Port side plate of a survey vehicle's tail frame, two a year, in sea water. Datum in mm: x from the stern, z from the deck. Its twin stands 36 to starboard.

Titanium neighbours: bulkhead at x 672, z 690–1364; boom plate, 130 across, face x 13, centre z 1085, M8 threads on a 108 circle; bush shelves at x 235, z 790 and 1190.

The rudder servo and its 88-wide shelf enter sideways at x 235, z 860–984. A 154 drive passes at (465, 1010); its plug reaches forward to x 567, and the lead crosses before x 650.

M8 fin screws come from starboard at x 390 and 480, z 770 and 1225. Foam bolts, M10: (75, 1093), (295, 1211), (545, 1319), (80, 892), (321, 766), (545, 862).

Skin: z 797–1158 at x 15, 638–1386 at x 570. Boom load: 330 N m upright, or 9 kN lengthwise.

Everything around it is welded titanium, so this is 10 mm grade 2 plate, laser-cut, then drilled and tapped. The outline tapers with the skin, from 674 mm high at the bulkhead to the boom.

At the boom two 28 mm reliefs keep the weld off the M8 threads. They leave 80 mm of edge: 330 N m gives 31 MPa there, and 9 kN gives 11 MPa.

The drive passes a 166 mm hole with 6 mm all round. A slot 40 mm high runs forward from it for the plug, and opens into a window from x 575 to 650 through which the lead crosses. Another window, 100 by 135 mm, lets the servo and its shelf in from the side.

The fin screws arrive from starboard, so their four holes are tapped M8 here and no nut has to be held inside the tail. The six foam bolts have M10 threads in the full plate thickness.

The model, in build123d:

```python
"""Stern plate port. Lies flat: its x and y are the vehicle's x and z, and its thickness runs to starboard from the outer face at z = 0. The fins' screws are countersunk in the starboard plate and tapped in this one."""

import math
from build123d import *

STARBOARD, PORT = -1, 1
HULL = [  # x, half beam, keel, top, height of the widest line, fullness above and below it
    (15, 74, 797, 1158, 1075, 2.5, 1.7),
    (150, 111, 756, 1218, 1060, 2.6, 2.1),
    (300, 148, 713, 1280, 1045, 2.7, 2.5),
    (570, 208, 638, 1386, 1030, 2.9, 3.0),
    (900, 270, 568, 1500, 1020, 3.1, 3.4),
    (1280, 320, 498, 1612, 1020, 3.3, 3.7),
    (1560, 341, 458, 1676, 1020, 3.4, 3.9),
    (1900, 350, 440, 1695, 1020, 3.5, 4.0),
    (2350, 350, 440, 1695, 1020, 3.5, 4.0),
    (2650, 346, 446, 1682, 1020, 3.4, 3.9),
    (2900, 326, 490, 1630, 1010, 3.1, 3.7),
    (3100, 288, 552, 1540, 990, 2.9, 3.4),
    (3250, 236, 606, 1440, 965, 2.7, 3.1),
    (3370, 176, 645, 1290, 935, 2.5, 2.8),
    (3450, 112, 725, 1130, 915, 2.3, 2.5),
    (3488, 56, 815, 1010, 910, 2.1, 2.2),
    (3500, 14, 886, 934, 910, 2.0, 2.0),
]
STERN, BOW, KEEL, TOP = HULL[0][0], HULL[-1][0], 440, 1695
AXIS_Z = 1010  # both tilt axes
SEAM = 1  # each block stands back from a seam by this much
X_TAIL = 670
X_QUARTER = 955
X_SHOULDER = 1210
X_MID = 1575
X_PROBE = 1975
X_HOOK = 1990
X_FORE = 2400
X_NOSE = 2722
Z_BILGE, Z_BELLY, Z_BROW, Z_SHOULDER, Z_CROWN = 552, 705, 1188, 1245, 1365  # level seams
LOW, HIGH, AHEAD = KEEL - 50, TOP + 50, BOW + 50  # beyond the skin
PLATE = 10
FRAME_IN = 95
FRAME_OUT = FRAME_IN + PLATE
AFT_BULKHEAD = 672
STERN_PLATE = [(13, 1035), (50, 1010), (50, 865), (235, 765), (520, 690), (AFT_BULKHEAD, 690), (AFT_BULKHEAD, 1364), (540, 1345), (120, 1175), (13, 1135)]
CUTTER_R = 10
BOLT_ROW_LOW, BOLT_ROW_HIGH, BOLT_ROW_CROWN = 773, 1297, 1535
BLOCKS = {  # x0, x1, z0, z1, the half breadth of its back, its bolts (x, z)
    "Upper tail": (STERN - SEAM, X_TAIL, AXIS_Z, HIGH, SEAM, [(75, 1093), (295, 1211), (545, 1319)]),
    "Lower tail": (STERN - SEAM, X_TAIL, LOW, AXIS_Z, SEAM, [(80, 892), (321, 766), (545, 862)]),
    "Quarter": (X_TAIL, X_QUARTER, Z_BELLY, Z_SHOULDER, FRAME_OUT, [(800, 1170), (800, BOLT_ROW_LOW)]),
    "Aft flank": (X_QUARTER, X_MID, Z_BELLY, Z_CROWN, FRAME_OUT, [(1075, 1170), *[(x, BOLT_ROW_HIGH) for x in (1345, 1476)], *[(x, BOLT_ROW_LOW) for x in (1075, 1366, 1497)]]),
    "Mid flank": (X_MID, X_PROBE, Z_BELLY, Z_CROWN, FRAME_OUT, [*[(x, BOLT_ROW_HIGH) for x in (1699, 1895)], *[(x, BOLT_ROW_LOW) for x in (1722, 1921)]]),
    "Probe flank": (X_PROBE, X_FORE, Z_BELLY, Z_CROWN, FRAME_OUT, [*[(x, BOLT_ROW_HIGH) for x in (2029, 2232)], *[(x, BOLT_ROW_LOW) for x in (2056, 2254)]]),
    "Fore flank": (X_FORE, X_NOSE, Z_BELLY, Z_CROWN, FRAME_OUT, [(2470, 1338), (2601, 1338), (2499, BOLT_ROW_LOW), (2633, BOLT_ROW_LOW)]),
    "Bilge": (X_MID, X_FORE, Z_BILGE, Z_BELLY, FRAME_OUT, []),
    "Nose": (X_NOSE, AHEAD, Z_BELLY, Z_BROW, SEAM, [(2885, 1157), (3195, 1157), (2885, 835), (3195, 835)]),
    "Nape": (X_TAIL, X_QUARTER, Z_SHOULDER, HIGH, SEAM, [(798, 1315)]),
    "Shoulder": (X_QUARTER, X_SHOULDER, Z_SHOULDER, HIGH, SEAM, [(1053, 1371)]),
    "Aft crown": (X_SHOULDER, X_HOOK, Z_CROWN, HIGH, SEAM, [(1287, 1437), (1440, 1520), (1824, BOLT_ROW_CROWN)]),
    "Fore crown": (X_HOOK, X_NOSE, Z_CROWN, HIGH, SEAM, [(x, BOLT_ROW_CROWN) for x in (2040, 2257, 2436, 2600)]),
    "Brow": (X_NOSE, AHEAD, Z_BROW, HIGH, SEAM, [(2856, BOLT_ROW_CROWN), (3060, 1330)]),
}
TILTS = {"fore": 2895, "aft": 465}
TILT_HOLE = 160
TANG_BOLTS = {"upper": [(390, 1225), (480, 1225)], "lower": [(390, 770), (480, 770)]}
SERVO_WINDOW = (185, 285, 860, 995)
BOOM_Z = 1085
ROOT_FACE = 3
ROOT_SCREW_R = 54
FROM_TOP = (Align.CENTER, Align.CENTER, Align.MAX)
UP = (0, 0, 1)
CLEAR = {3: 3.4, 4: 4.5, 5: 5.5, 6: 6.6, 8: 9, 10: 11}


def aim(point, way=UP):
    """A place whose z points along way."""
    return Location(Plane(origin=tuple(point), z_dir=tuple(way)))


def row_of(points, z, way=UP):
    return [aim((x, y, z), way) for x, y in points]


def holes(places, d, depth, lead=0):
    """Holes that go down from each place; lead starts them above it, on a slanted or round face."""
    with Locations(*[p * Pos(0, 0, lead) for p in places]):
        Cylinder(d / 2, depth + lead, align=FROM_TOP, mode=Mode.SUBTRACT)


def countersunk(places, m, depth, free_form=False):
    """Holes for ISO 10642 screws; a lofted face takes a spline tool."""
    rim, r, lead = 1.12 * m, CLEAR[m] / 2, 5 if free_form else 3
    tool = Solid.revolve(profile((0, lead), (rim + lead, lead), (r, r - rim), (r, -depth), (0, -depth)).face(), 360, Axis.Z)
    with Locations(*places):
        add(tool.transform_geometry(Matrix()) if free_form else tool, mode=Mode.SUBTRACT)


def corners(points):
    """An outline's points; a third number breaks that corner by so much."""
    out = []
    for k, (u, v, *edge) in enumerate(points):
        for near in (points[k - 1], points[(k + 1) % len(points)]) if edge else ():
            part = edge[0] / math.hypot(near[0] - u, near[1] - v)
            out.append((u + (near[0] - u) * part, v + (near[1] - v) * part))
        out += [] if edge else [(u, v)]
    area = sum(a[0] * b[1] - a[1] * b[0] for a, b in zip(out, out[1:] + out[:1]))
    return out if area > 0 else out[::-1]


def outline(points, radius=0, grow=0):
    with BuildSketch(mode=Mode.PRIVATE) as sketch:
        Polygon(*corners(points), align=None)
        if grow:
            offset(amount=grow, kind=Kind.INTERSECTION)
        if radius:
            fillet(sketch.vertices(), radius)
    return sketch.sketch


def profile(*points):
    """The half section (r, z) of a turned piece."""
    return Plane.XZ * outline(points)


def window(x0, x1, y0, y1, radius=CUTTER_R):
    return outline([(x0, y0), (x1, y0), (x1, y1), (x0, y1)], radius)


def disc(x, y, d):
    return Sketch([Face(Wire.make_circle(d / 2, Plane(origin=(x, y, 0))))])


def plate(sketch, thick, tapped=(), plain=()):
    """A flat piece with its holes, each (x, y, diameter)."""
    with BuildPart(mode=Mode.PRIVATE) as flat:
        extrude(sketch, thick, dir=UP)
        for d in sorted({h[2] for h in (*tapped, *plain)}):
            holes(row_of([h[:2] for h in (*tapped, *plain) if h[2] == d], thick), d, thick)
    return flat.part


side = PORT

tang = [p for row in TANG_BOLTS.values() for p in row]
reliefs = [disc(ROOT_FACE + PLATE, BOOM_Z + way * ROOT_SCREW_R, 28) for way in (1, -1)]  # keep the weld off the boom's threads
with BuildPart() as stern:
    add(plate(outline(STERN_PLATE) - window(*SERVO_WINDOW, 5) - window(575, 650, 900, 1250) - window(TILTS["aft"] + 70, 590, AXIS_Z - 20, AXIS_Z + 20, 0) - reliefs, PLATE,
              [(x, z, 10) for name in ("Upper tail", "Lower tail") for x, z in BLOCKS[name][5]], [(TILTS["aft"], AXIS_Z, TILT_HOLE + 6)]))
    if side == STARBOARD:
        countersunk(row_of(tang, PLATE), 8, PLATE)
    else:
        holes(row_of(tang, PLATE), 8, PLATE)

result = stern.part
```
